The owner of a pool robot lifts its debris canister out by this part, which also closes the front strip of the canister's top. Origin: inner face of the canister's front wall, on the centre line, 16 mm below the rim. Depth runs inward from there, in mm.

- The wall is 2 thick and leans 3 degrees, so that the canister widens upward. Two 2.9 x 9.5 screws come through it at x ±60, height 0.
- The canister is 220 wide inside at the rim, with round corners.
- A flat panel in the robot's lid closes the rest of the top. It starts 35.6 in and lies 0.2 above the rim. Leaves must not pass between the two.
- The lid's underside is 25 above the origin at the front wall, and rises to about 35 above it 33 in.
- Lifting load 50 N, with a wet hand.
- Pool water. 30,000 a year.

Two jobs make two shapes: a grip and a deck. The deck spans the canister just below the rim and reaches 41 mm in, so it ends about 5 mm under the lid's panel. Square to the leaning wall, it rises inward and comes to within about 0.1 mm of that panel.

The grip is a box 172 mm wide and 33 mm deep, which stands about 10 mm above the deck. The lid allows no more at the front wall, and a top that rose inward with the lid would lock on the moulding core, so the hand pinches it rather than closing round it.

A smooth back would be too little for a wet hand. At a friction of about 0.3, 50 N would ask for a squeeze of 50 / (2 × 0.3) = 83 N, more than many owners can give. So the top runs on 2 mm past the back as a lip, to 35 in, for the thumb to lift on; the fingertips have the top's front edge, which is open for 5.5 mm above the rim. Since the wall's lean sets the lip forward, the lid's panel still clears it by over 1 mm.

The box is open towards the canister's wall, so one core forms its inside, with two bosses and the ribs that stiffen them. Walls are 2.5 mm, in PP, which is tough and does not mind pool water.

The 50 N, shared by fingertips and thumb, acts about 17 mm in from the wall, and the box bears on the rim 16 mm above the screws. That pulls each screw with some 27 N, and 7.5 mm of it stands in its boss.

The model, in CadQuery:

```python
"""Canister handle."""

import cadquery as cq

WALL = 2.5
SMALL_BOSS = 6.4
SMALL_PILOT = 2.3
COARSE = (112, -100, 100, 52, 127, 250)
BASKET_WALL = 2
HANDLE_SCREWS = (-60, 60)
DECK_TOP = 14.3
DECK_DEEP = 41


def oblong(w, h, r=0):
    outline = cq.Sketch().rect(w, h)
    return outline.vertices().fillet(r).reset() if r else outline


def drafted(w, h, r, v, start, end, inward, slope):
    """A drafted body: its outline starts `inward` inside itself and closes in by `slope`."""
    sections = []
    for z, by in ((start, inward), (end, inward + slope * abs(end - start))):
        section = oblong(w - 2 * by, h - 2 * by, r - by if r else 0)
        sections.append(section.moved(cq.Location(cq.Vector(0, v, z))))
    return cq.Workplane("XY").placeSketch(*sections).loft(ruled=True)


def rod(long, d, slope):
    """A round of diameter d at its start, which closes in by `slope`."""
    return cq.Workplane(obj=cq.Solid.makeCone(d / 2, d / 2 - slope * long, long, cq.Vector(0, 0, 0), cq.Vector(0, 0, -1)))


def row(body, xs):
    """The same body at each x."""
    shape = body.val()
    return cq.Workplane("XY").pushPoints([(x, 0) for x in xs]).eachpoint(lambda loc: shape.moved(loc))


HANDLE_OUTLINE = (172, 31, 4, 8.5)  # width, height, corner radius, middle in y


def make_canister_handle():
    """A box that opens to the front, in a deck that shuts the canister ahead of the lid's panel: z points out through the canister's front wall."""
    handle = drafted(*HANDLE_OUTLINE, 0, -35, 0, 0.02)
    handle = handle.cut(drafted(180, 40, 0, 0.8, -33, -36, 0, -0.02))  # the back stands 2 short of the top, which leaves a lip for the thumb

    half = COARSE[0] - BASKET_WALL - 0.4
    deck = (
        cq.Workplane("YZ")
        .polyline([(DECK_TOP, 0), (DECK_TOP - 0.35, -DECK_DEEP), (DECK_TOP - 2, -DECK_DEEP), (DECK_TOP - 2.4, 0)])
        .close()
        .extrude(half + 1, both=True)
    )
    deck_outline = (
        cq.Workplane("XZ")
        .polyline([(half, 0), (half - 0.35, -DECK_DEEP), (-half + 0.35, -DECK_DEEP), (-half, 0)])
        .close()
        .extrude(-20)
        .edges("|Y")
        .edges(">Z")
        .fillet(14)
    )
    handle = handle.union(deck.intersect(deck_outline))

    handle = handle.cut(drafted(*HANDLE_OUTLINE, 1, -30.5, WALL, 0.02))

    handle = handle.union(row(rod(31, SMALL_BOSS - 0.4, -0.009), HANDLE_SCREWS))
    handle = handle.union(row(drafted(1.6, 10, 0, -0.5, -4, -31, 0, -0.009), (-28, 0, 28)))
    handle = handle.union(row(drafted(1.6, 3.4, 0, -3.7, -0.5, -31, 0, -0.009), HANDLE_SCREWS))  # they tie the bosses to the grip
    return handle.cut(row(rod(24, SMALL_PILOT + 0.1, 0.009), HANDLE_SCREWS))


result = make_canister_handle()
```
